Cable clips on a robot's elbow must stand off the castings, so that cables and plugs clear the housing. Design one post for all four places. Each robot has five, which makes 7,500 a year.

At each place a post stands on a machined or cast face over an M6 thread and carries a clip's foot, 2 mm thick and 15 mm wide, with a 6.6 mm hole. One M6 screw passes through clip and post and clamps them with about 9 kN.

In one place two posts and two clips are stacked on a single screw. The lower clip holds a 28 mm plug, and its loop rises 32 mm above the underside of its foot. It must not touch the upper clip. The cables are light but shake with every move of the arm, in dust and spatter.

The stack sets the length. The second post starts on top of the lower foot, 2 mm up, so it must be longer than 32 - 2 = 30 mm. I make it 33, which leaves 3 mm between the loop and the upper clip.

The diameter is 14 mm, nearly the full width of the clip's foot, so the foot does not tip when the cable shakes. A plain 6.6 mm hole passes the screw. The end face between its chamfers has 87 mm², and 9 kN presses it with 103 MPa, well within what 6061-T6 bears.

It is turned and drilled from bar, with 0.5 mm chamfers on the edges of both ends. Both ends are alike, so it cannot be fitted the wrong way round.

The part in FreeCAD (millimetres):

```python
"""Cable post."""

import FreeCAD as App
import Part
from FreeCAD import Vector

CLEAR = {3: 3.4, 4: 4.5, 5: 5.5, 6: 6.6, 8: 9, 10: 11, 12: 13.5, 14: 15.5, 16: 18}
LEAD_IN = 0.5
POST_L = 33

post = Part.makeCylinder(14 / 2, POST_L)
bore = Part.makeCylinder(CLEAR[6] / 2, POST_L + 2, Vector(0, 0, -1))
p = post.cut(bore)

# the rims of the post and of its bore, at both ends
rims = [e for e in p.Edges if isinstance(e.Curve, Part.Circle)]
result = p.makeChamfer(LEAD_IN, rims)
Part.show(result)
```
